- Holds the pilot's camera on the nose of a quadcopter. It must tilt by hand from level to at least 30° up, stay where it is set, and stop at both ends.
- Datum: the point on the hub plate below the tilt axis. The axis is level, 14.5 mm up.
- Camera: 9 g, 19 mm wide and high, reaching 7 mm ahead of the axis, where the lens begins, and 9 mm behind it. An M2 thread on the axis at each side takes a 6 mm screw with a 0.5 mm spring washer.
- The plate's front edge is 11 mm ahead. Two M2.5 screws rise 4 mm out of the plate, 7 mm ahead and 11.5 mm to each side.
- A battery deck lies 22 mm up, from 15 mm behind the axis.
- Vibration, 5 g landings, 0 to 35 °C.
- 500 a year.

Five hundred small brackets with cheeks, bar and bosses in one piece suit printing. PA12 is tough and lets the cheeks bend in to clamp the camera.

The cheeks stand 19 mm apart, 3 mm thick, with 2.4 mm holes on the axis. An M2 x 6 screw then reaches 6 - 3 - 0.5 = 2.5 mm into the camera. The spring washers keep the clamp pressed as the nylon settles.

One cross bar makes both stops. Its top is 5 mm up, just where the level camera's underside lies (14.5 - 9.5). Its rear edge is 3 mm ahead of the axis, and the underside meets that edge again at 2 x atan(3 / 9.5) = 35°.

Bosses 7 mm high at the bar's ends take melted-in M2.5 brass inserts from below. A narrower hole goes on above them for the screws' tips.

The cheeks are 26 mm high and slope down toward the rear, so they pass in front of the deck and under it.

The model, in OpenSCAD:

```openscad
/*
Camera mount. Two cheeks that the camera's screws draw in; the bar between them ends the tilt.

The hub plate's top is z = 0 and the nose points to -y. The brief's datum lies at (0, -72, 0).
*/

$fn = 96;
eps = 0.01;

SIDES = [1, -1];
CLEAR_2 = 2.4;
ARM_Z = 224;
HUB_T = 2.5;
HUB_GAP = 21;
HUB_ROOF = ARM_Z + HUB_GAP / 2;
HUB_TOP = HUB_ROOF + HUB_T;
INSERT_D = 3.5;
INSERT_L = 3;
CAMERA_Y = -72;
CAMERA_Z = HUB_TOP + 14.5;
CAMERA_W = 19;
YOKE_T = 3;
YOKE_BAR_H = 5;
YOKE_BAR = [-83, -75];
YOKE_RIM = [[-83, 0, 0.5], [-54, 0, 0.5], [-69, 26, 3], [-75, 26, 3], [-83, 9, 6]];  // y, height, corner radius
NOSE_X = 11.5;
NOSE_Y = -79;
NOSE_BOSS_H = 7;

inner = CAMERA_W / 2;
bar_w = YOKE_BAR[1] - YOKE_BAR[0];

function xy(p) = [p[0], p[1]];
function unit(v) = v / norm(v);

// The arc that rounds a convex corner between its neighbours, counterclockwise.
function corner_arc(before, corner, after, r, steps = 24) =
    let (
        back = unit(before - corner),
        on = unit(after - corner),
        half = acos(back * on) / 2,
        centre = corner + unit(back + on) * r / sin(half),
        start = atan2(back[0], -back[1]),
        sweep = 180 - 2 * half
    )
    [for (i = [0 : steps])
        let (a = start + sweep * i / steps)
        centre + r * [cos(a), sin(a)]];

// A convex polygon with round corners; the third number of a point is its own radius.
module rounded(points) {
    n = len(points);
    polygon([
        for (k = [0 : n - 1])
            each corner_arc(
                xy(points[(k + n - 1) % n]),
                xy(points[k]),
                xy(points[(k + 1) % n]),
                points[k][2]
            )
    ]);
}

module cheek() {
    translate([inner, 0, 0])
        rotate([90, 0, 90])
            linear_extrude(YOKE_T)
                difference() {
                    rounded(YOKE_RIM);
                    translate([CAMERA_Y, CAMERA_Z - HUB_TOP])
                        circle(d = CLEAR_2);
                }
}

module insert_hole() {
    translate([0, 0, -eps]) {
        cylinder(d = INSERT_D, h = INSERT_L + 0.8 + eps);
        cylinder(r = 1.3, h = NOSE_BOSS_H - 1.2 + eps);
    }
}

difference() {
    union() {
        cheek();
        mirror([1, 0, 0]) cheek();

        translate([-(NOSE_X + INSERT_D), YOKE_BAR[0], 0])
            cube([2 * (NOSE_X + INSERT_D), bar_w, YOKE_BAR_H]);

        for (s = SIDES)
            translate([s * (NOSE_X + INSERT_D + inner) / 2, NOSE_Y, NOSE_BOSS_H / 2])
                cube([NOSE_X + INSERT_D - inner, bar_w, NOSE_BOSS_H], center = true);
    }

    for (s = SIDES)
        translate([s * NOSE_X, NOSE_Y, 0])
            insert_hole();
}
```
